- Fixed flexible gear of a strain wave unit: sprung oval inside, toothed outside, clamped at its rim.
- Datum: the face that meets the housing ring, positive forward.
- Bearing inside: 42 mm outside, 6 mm wide, centred 19.2 mm forward, oval by 0.28 mm in radius.
- Mating ring: 102 teeth, 14.5 to 23.5 mm forward; tips 43.5 mm, roots 44.55 mm; gaps 0.96 mm wide at the tip, 0.195 mm at the root.
- A turning ring of 46 mm bore surrounds the sleeve from 1.7 mm forward.
- Clamp: cover skirt bore 79.99 mm. On a 74 mm circle, twelve M3 bolts from 0°, four M2.5 screws from 15° and a 2 mm dowel at 75°. An O-ring presses on the back between 64.1 and 68.1 mm, and a flat rubber seal on the front between 64.5 and 68.1 mm.
- 16 N m rated, 34 peak, 70 momentary; 3,500 rpm for 8,000 h, two bends a turn.
- Stock gear cutter only. 1,500 a year.

Two bends a turn for 8,000 h make 3.4 billion cycles, so fatigue rules. The part is turned round from remelted 40CrNiMoA, listed as 42CrMo4 and already tempered to 38 to 42 HRC, then hobbed, peened and polished. It becomes oval only on its bearing.

- The sleeve is 0.25 mm thick, 0.34 mm under the teeth. Bending stress grows with thickness.
- A 0.2 mm diaphragm lets the sleeve move against the stiff 2.2 mm rim. Peak torque shears it with 2 x 34,000 / (π x 44.9² x 0.2) = 54 MPa. Rounded knees of 1.2 and 1.45 mm join it to the sleeve.
- A stock 0.4 hob with a shift of 4.6 cuts 100 stub teeth. Tips at 43.85 mm pass the ring on the short axis by 0.1 mm.
- The sleeve flares as it bends, so the tips fall 1 in 40 both ways from the bearing's middle.
- The mouth opens to 42.2 mm, to lead the oval bearing in.

The part in CadQuery (millimetres):

```python
"""Flexspline. Drawn free and round, as it is made, so like a spring it stands a few tenths into the flexible bearing and the ring's tips, simplified
With wave = WAVE it has the shape that the wave generator springs it to, elastically, in which its teeth mesh."""

import math
import cadquery as cq

EDGE = 0.2  # broken edge
LEAD = 0.3  # lead-in of seats and spigots
PILOT_TIGHT = 0.01
SCREWS = {
    2.5: dict(hole=2.9),
    3: dict(hole=3.4),
}
HOST_M = 3  # the rim takes M3 bolts, clearance to ISO 273 medium
HOST_HOLE = SCREWS[HOST_M]["hole"]
HOUSING_PCD, HOUSING_HOLES = 74, 12
STACK_SCREWS = 4  # through the rim, between the bolts
INPUT_M = 2.5
INPUT_SCREW_FIRST = 15
DOWEL_HOLE = 2.05
HOUSING_DOWEL_AT = 75
MODULE = 0.4  # the stock hob nearest to 0.43
FLEX_TEETH = 100
PRESSURE_ANGLE, SHIFT = 20, 4.6  # the large shift brings the teeth out to a circle of about 43; their round roots bend with about 190 MPa
WAVE = 0.28  # the cam's lift on its long axis
FLEX_TIP_D, FLEX_FOOT_D, TIP_R = 43.85, 43.1, 0.1  # stub teeth, so that the tips pass on the short axis; the root's arc begins at the foot
TIP_CROWN = 1 / 40  # the flanks are straight; the tips fall both ways from the balls, which makes up for the sleeve's flare
FLEX_BLANK_D, FLEX_ROOT_D = (MODULE * (FLEX_TEETH + modules + 2 * SHIFT) for modules in (2, -2.5))
OUTER_D = 80
RIM_T, RIM_BORE, RIM_BLEND = 2.2, 64, 0.8
RIM_D = OUTER_D - 2 * PILOT_TIGHT  # slides into the input cover's skirt
DIAPHRAGM_T, KNEE_R = 0.2, 1.2  # thin, so that the wave bends the knee with about 220 MPa
FLEX_BORE, FLEX_WALL, FLEX_L = 42, 0.25, 23.3
MOUTH_D, MOUTH_L = 42.2, 0.6  # the lead-in by which the wave generator wedges the sleeve oval
BAND_D, BAND_FROM, TEETH_FROM, TOOTH_SLOPE = 42.6, 12.5, 14.3, 1.6  # the teeth run out on a cone at each end
TEETH_TO = FLEX_L - EDGE
WALL_MIDDLE_D = (FLEX_BORE + FLEX_ROOT_D) / 2
CAM_W = 6
CAM_Z = 16.2
WAVE_Z = CAM_Z + CAM_W / 2


def edge_at(piece, d, z):
    edges = piece.edges("%CIRCLE").vals()
    return piece.newObject([min(edges, key=lambda e: abs(e.radius() - d / 2) + abs(e.Center().z - z))])


def oval(d, z=0, wave=WAVE):
    """The section that a circle or ring takes on the cam."""
    return cq.Wire.makeEllipse(
        d / 2 + wave, d / 2 - wave, cq.Vector(0, 0, z), cq.Vector(0, 0, 1), cq.Vector(1, 0, 0))


def ruled_loft(*sections):
    return cq.Workplane(obj=cq.Solid.makeLoft(list(sections), True))


def circle_of(pcd, count, first=0):
    """The (x, y) of evenly spaced holes."""
    turns = [math.radians(first + 360 * k / count) for k in range(count)]
    return [(pcd / 2 * math.cos(t), pcd / 2 * math.sin(t)) for t in turns]


HOUSING_BOLTS = circle_of(HOUSING_PCD, HOUSING_HOLES)
INPUT_SCREWS = circle_of(HOUSING_PCD, STACK_SCREWS, INPUT_SCREW_FIRST)
HOUSING_DOWEL = circle_of(HOUSING_PCD, 1, HOUSING_DOWEL_AT)


def crowned(z):
    """The diameter of the flexspline's tips at z."""
    return FLEX_TIP_D - 2 * TIP_CROWN * abs(z - WAVE_Z)


def flex_tooth(tip_d):
    """Points of one tooth on +x, from the middle of the wall: up an involute flank, round both corners of the tip, down, and the bottom of the next root."""
    angle = math.radians(PRESSURE_ANGLE)
    base_r, foot_r = MODULE * FLEX_TEETH / 2 * math.cos(angle), FLEX_FOOT_D / 2
    involute = lambda a: math.tan(a) - a
    half_turn = (math.pi / 2 + 2 * SHIFT * math.tan(angle)) / FLEX_TEETH + involute(angle)
    polar = lambda r, turn: cq.Vector(r * math.cos(turn) - WALL_MIDDLE_D / 2, r * math.sin(turn), 0)
    on_flank = lambda r: polar(r, half_turn - involute(math.acos(base_r / r)))
    slope = math.acos(2 * base_r / tip_d)
    end_r = tip_d / 2 - TIP_R * (1 - math.sin(slope))
    on_corner = lambda a: on_flank(end_r) + cq.Vector(math.sin(a) - math.sin(slope), math.cos(a) - math.cos(slope), 0) * TIP_R
    side = [*map(on_flank, (foot_r, (foot_r + end_r) / 2, end_r)), on_corner(slope / 2 + math.pi / 4), on_corner(math.pi / 2)]
    return [*(cq.Vector(p.x, -p.y, 0) for p in side), *reversed(side), polar(FLEX_ROOT_D / 2, math.pi / FLEX_TEETH)]


def on_wave(d, count, wave=WAVE):
    """Places evenly spaced along a thin ring that is sprung oval without stretching, each square to it."""
    long, short, places = d / 2 + wave, d / 2 - wave, []
    for k in range(count):
        turn = even = 2 * math.pi * k / count
        for _ in range(3):
            turn = even + wave / d * math.sin(2 * turn)
        normal = math.atan2(long * math.sin(turn), short * math.cos(turn))
        places.append(cq.Location((long * math.cos(turn), short * math.sin(turn), 0), (0, 0, math.degrees(normal))))
    return places


def toothed(z, wave):
    """The section through the flexspline's teeth at z, where its wave has that lift."""
    tooth = flex_tooth(crowned(z))
    teeth = [[cq.Vector(*(place * cq.Location(p + cq.Vector(0, 0, z))).toTuple()[0]) for p in tooth]
             for place in on_wave(WALL_MIDDLE_D, FLEX_TEETH, wave)]
    arc, edges = cq.Edge.makeThreePointArc, []
    for p, following in zip(teeth, teeth[1:] + teeth[:1]):
        edges += [arc(*p[0:3]), arc(*p[2:5]), cq.Edge.makeLine(*p[4:6]), arc(*p[5:8]), arc(*p[7:10]), arc(*p[9:11], following[0])]
    return cq.Wire.assembleEdges(edges)


wave = 0

sleeve_d, knee = FLEX_BORE + 2 * FLEX_WALL, KNEE_R + FLEX_WALL + EDGE
sprung = lambda d, z: oval(d, z, wave * z / WAVE_Z)

band = ruled_loft(*[toothed(z, wave * z / WAVE_Z) for z in (TEETH_FROM, WAVE_Z, FLEX_L)]).intersect(
    ruled_loft(sprung(BAND_D, TEETH_FROM), sprung(FLEX_BLANK_D, TEETH_FROM + TOOTH_SLOPE), sprung(FLEX_BLANK_D, TEETH_TO - TOOTH_SLOPE),
               sprung(BAND_D, TEETH_TO), sprung(BAND_D, FLEX_L)))

flexspline = (
    cq.Workplane("XZ")
    .polyline([
        (FLEX_BORE / 2, knee), (FLEX_BORE / 2, -DIAPHRAGM_T), (RIM_BORE / 2, -DIAPHRAGM_T),
        (RIM_BORE / 2, -RIM_T + EDGE), (RIM_BORE / 2 + EDGE, -RIM_T),
        (RIM_D / 2 - LEAD, -RIM_T), (RIM_D / 2, -RIM_T + LEAD),
        (RIM_D / 2, -EDGE), (RIM_D / 2 - EDGE, 0),
        (sleeve_d / 2, 0), (sleeve_d / 2, knee),
    ])
    .close()
    .revolve(360, (0, 0, 0), (0, 1, 0))
)
flexspline = edge_at(flexspline, sleeve_d, 0).fillet(KNEE_R)
flexspline = edge_at(flexspline, FLEX_BORE, -DIAPHRAGM_T).fillet(KNEE_R + FLEX_WALL)
flexspline = edge_at(flexspline, RIM_BORE, -DIAPHRAGM_T).fillet(RIM_BLEND)
for places, d in ((HOUSING_BOLTS, HOST_HOLE), (INPUT_SCREWS, SCREWS[INPUT_M]["hole"]), (HOUSING_DOWEL, DOWEL_HOLE)):
    flexspline = flexspline.cut(cq.Workplane("XY").pushPoints(places).circle(d / 2).extrude(2 * RIM_T, both=True))
flexspline = (
    flexspline
    .union(ruled_loft(oval(sleeve_d, knee, 0), sprung(sleeve_d, BAND_FROM), sprung(BAND_D, TEETH_FROM)))
    .union(band)
    .cut(ruled_loft(oval(FLEX_BORE, knee, 0), sprung(FLEX_BORE, BAND_FROM), sprung(FLEX_BORE, FLEX_L - MOUTH_L), sprung(MOUTH_D, FLEX_L)))
)

result = flexspline
```
